A coreless motor in a toy drone drives its rotor through one gear stage of 5.4 : 1, and this is the small gear on the motor's shaft. The shaft is 1.0 mm across and stands 5 mm out of the motor's face; from that face, a motor mount fills the first 0.7 mm round a 4.6 mm hole, and the mating wheel lies between 1.3 and 3.1 mm. The wheel is acetal, with 54 teeth of module 0.3, a 20° pressure angle and a profile shift of -0.4, at 9.6 mm centres. The gear passes on up to 1.3 mN m at about 36,000 rpm, runs dry, and is pushed on without glue; 400,000 are needed a year.

A ratio of 5.4 on 54 teeth means 10 teeth, and so few would be undercut at the root. A profile shift of +0.4 thickens them and cancels the wheel's -0.4, so the centres stay at 0.3 × 64 / 2 = 9.6 mm. The tooth force is 1.3 / 1.5 = 0.9 N.

It is moulded in PA6, which runs better on acetal than acetal would on itself. The face is 2.7 mm wide and overlaps the wheel by 0.5 and 0.4 mm, so a pinion pressed on slightly too far still meshes fully. It starts 0.9 mm from the motor's face, 0.2 mm clear of the mount.

The bore is 1.1 mm, with three crush ribs that reach in to a 0.9 mm circle. They grip the shaft without stretching the whole ring, which is only 0.65 mm thick under the teeth: in section the shaft displaces 0.05 mm² of rib, and the gaps between the ribs have room for 0.11 mm². With a closer bore of 1.02 mm and ribs to a 0.8 mm circle, it would displace 0.11 mm² into 0.02 mm² of room, and the rest would force the bore open by up to 5% and might split the ring. A lead-in at the motor's end starts the shaft.

The model, in FreeCAD:

```python
"""Pinion, on the motor's axis: the motor's face is at z = -5.5, and its shaft points to -z."""

import math
import FreeCAD as App
import Part
from FreeCAD import Vector

CRUSH = 0.1  # interference of the ribs that grip a round part, on its diameter
MODULE = 0.3
PINION_TEETH = 10
SHIFT = 0.4
BACKLASH = 0.08
DEDENDUM = 1.4  # modules: with the backlash, the mesh bears 0.1 either way on its centres
MOTOR_SHAFT = 1
PINION_Z, PINION_W = -9.1, 2.7


def slope(degrees):
    return math.tan(math.radians(degrees))


def pilot(z0, z1, d):
    """A cored hole, d across, with a lead-in at its mouth z0."""
    mouth = d / 2 + 0.2
    hole = Part.makeCylinder(d / 2, z0 - z1, Vector(0, 0, z1))
    return hole.fuse(Part.makeCone(mouth - 0.3 * slope(40), mouth, 0.3, Vector(0, 0, z0 - 0.3)))


def crush_ribs(d, foot, mouth, width=0.6):
    """Three straight ribs that grip a round part of diameter d in a wider seat; they taper off toward its mouth."""
    grip, lead = (d - CRUSH) / 2, min(1, (mouth - foot) / 4)
    rib = Part.makeBox(width, d / 2 + 0.3, mouth - foot, Vector(-width / 2, 0, foot))
    rib = rib.cut(Part.makeCylinder(grip, mouth - lead - foot, Vector(0, 0, foot)))
    rib = rib.cut(Part.makeCone(grip, d / 2 + 0.15, lead, Vector(0, 0, mouth - lead)))
    return [rib.rotated(Vector(0, 0, 0), Vector(0, 0, 1), turn) for turn in (0, 120, 240)]


def gear_outline(teeth, shift):
    """Involute teeth of 20 degrees, the first one on +x."""
    pitch, angle = MODULE * teeth / 2, math.radians(20)
    base = pitch * math.cos(angle)
    root = pitch + MODULE * (shift - DEDENDUM)
    tip = pitch + MODULE * (shift + (0.8 if shift > 0 else 1))

    def involute(a):
        return math.tan(a) - a

    def half(r):
        thickness = math.pi / 2 + 2 * shift * math.tan(angle) - BACKLASH / MODULE / 2
        return thickness / teeth + involute(angle) - involute(math.acos(min(base / r, 1)))

    def at(r, a):
        return Vector(r * math.cos(a), r * math.sin(a), 0)

    edges = []
    for k in range(teeth):
        middle = 2 * math.pi * k / teeth
        rising, falling = [[at(r, middle + way * half(r)) for r in (root, (root + tip) / 2, tip)] for way in (-1, 1)]
        following = at(root, 2 * math.pi * (k + 1) / teeth - half(root))
        edges += [
            Part.Arc(*rising).toShape(),
            Part.LineSegment(rising[-1], falling[-1]).toShape(),
            Part.Arc(*reversed(falling)).toShape(),
            Part.LineSegment(falling[0], following).toShape(),
        ]
    return Part.Face(Part.Wire(edges))


outline = gear_outline(PINION_TEETH, SHIFT)
outline.Placement = App.Placement(Vector(0, 0, PINION_Z), App.Rotation(Vector(0, 0, 1), -90))
pinion = outline.extrude(Vector(0, 0, PINION_W))
# The bore leaves room round the shaft for what it displaces of the ribs
pinion = pinion.cut(pilot(PINION_Z + PINION_W, PINION_Z, MOTOR_SHAFT + 0.1))
pinion = pinion.multiFuse(crush_ribs(MOTOR_SHAFT, PINION_Z, PINION_Z + PINION_W - 0.2, 0.35)).removeSplitter()

result = pinion
Part.show(result)
```
